Please design the piece that grips a buoy's beacon mast and ties it to a level plate. The mast is a painted aluminium tube of 14 mm. It must come out upward for repair once a single screw is loosened.

From the mast's axis, with x outboard, y rearward and z from the plate's top:
- the plate is 6 mm thick and lies inboard of x = -15;
- it has 5.5 mm holes at x = -60 and x = -24, both at y = 2, with room for nuts below;
- an antenna dome stands ahead, its nearest edge at y = -27.

A boat's knock on the lamp reaches you as 340 N from the mast, level and from any side. The clamp sits in rain and sun, within reach of hands and lines. Yearly need: 100.

I make it a slit collar with a long foot, in one piece of 15 mm 6061 plate. The outline is laser-cut with an undersized bore, which is then reamed so that it grips the tube all round: to 14.1 mm as drawn, but the mast's paint calls for 14.2 mm.

The collar is 20 mm across. Outboard of it a 1.5 mm slit parts two jaws. One M4 screw, 14 mm from the axis, passes freely through the front jaw and threads into the rear one, so loosening it frees the mast. The ear's end is milled to a half round of 7.5 mm radius, which leaves no corner for a line to catch on.

The foot reaches 70 mm inboard and takes two M5 screws, 36 mm apart. With a knock across the foot, the nearer screw carries 340 × 60 / 36 = 567 N, or 40 MPa on its thread. The finish is paint, with the bore and the M4 thread masked: a coat of 0.06 mm would close the bore to 14.1 - 2 × 0.06 = 13.98 mm, too tight for the mast. The mast's own coat counts too: it brings the 14 mm tube to 14 + 2 × 0.06 = 14.12 mm, which won't enter the bore as drawn, even masked. CLAMP_BORE must become 14.2, which leaves 0.08 mm; the masking stays, as paint would close that bore to 14.08 mm.

CAD program (build123d, mm):

```python
"""Mast clamp. A slit collar with a long foot; one M4 screw draws its jaws shut."""

from build123d import *

CLAMP_H = 15
CLAMP_R = 10
CLAMP_EAR = 20
PINCH_X = 14
CLAMP_BORE, CLAMP_SLIT, CLAMP_FOOT, CLAMP_SCREWS = 14.1, 1.5, 70, (-60, -24)
CLAMP_JAWS = 12
CLAMP_SCREW_Y = (CLAMP_R - CLAMP_JAWS / 2) / 2
CLEAR = {3: 3.4, 4: 4.5, 5: 5.5, 6: 6.6, 8: 9}
UP = (0, 0, 1)
FRONT = (0, -1, 0)


def facing(point, way):
    """A place whose z points along way; its x stays level."""
    return Plane(point, x_dir=(1, 0, 0) if way[2] else (-way[1], way[0], 0), z_dir=way).location


def clamp_plan(bore=CLAMP_BORE):
    with BuildSketch() as plan:
        Circle(CLAMP_R)
        with Locations((0, CLAMP_R)):
            Rectangle(CLAMP_FOOT, CLAMP_R + CLAMP_JAWS / 2, align=Align.MAX)
        Rectangle(CLAMP_EAR, CLAMP_JAWS, align=(Align.MIN, Align.CENTER))
        fillet([v for v in plan.vertices() if 1 < abs(v.X) and v.X < CLAMP_EAR - 1], 1.5)
        Circle(bore / 2, mode=Mode.SUBTRACT)
        Rectangle(2 * CLAMP_EAR, CLAMP_SLIT, align=(Align.MIN, Align.CENTER), mode=Mode.SUBTRACT)
    return plan.sketch


with BuildPart() as part:
    extrude(clamp_plan(), amount=CLAMP_H, dir=UP)
    with BuildSketch(Plane.XZ):  # the ear ends in a half round
        with Locations((CLAMP_EAR - CLAMP_H / 2, CLAMP_H / 2)):
            Rectangle(CLAMP_H, 2 * CLAMP_H, align=(Align.MIN, Align.CENTER))
            Circle(CLAMP_H / 2, mode=Mode.SUBTRACT)
    extrude(amount=CLAMP_R, both=True, mode=Mode.SUBTRACT)
    with Locations(*[(x, CLAMP_SCREW_Y) for x in CLAMP_SCREWS]):
        Hole(CLEAR[5] / 2)
    with Locations(facing((PINCH_X, -CLAMP_R, CLAMP_H / 2), FRONT)):
        Hole(4 / 2)  # M4
        Hole(CLEAR[4] / 2, CLAMP_R)

result = part.part
```
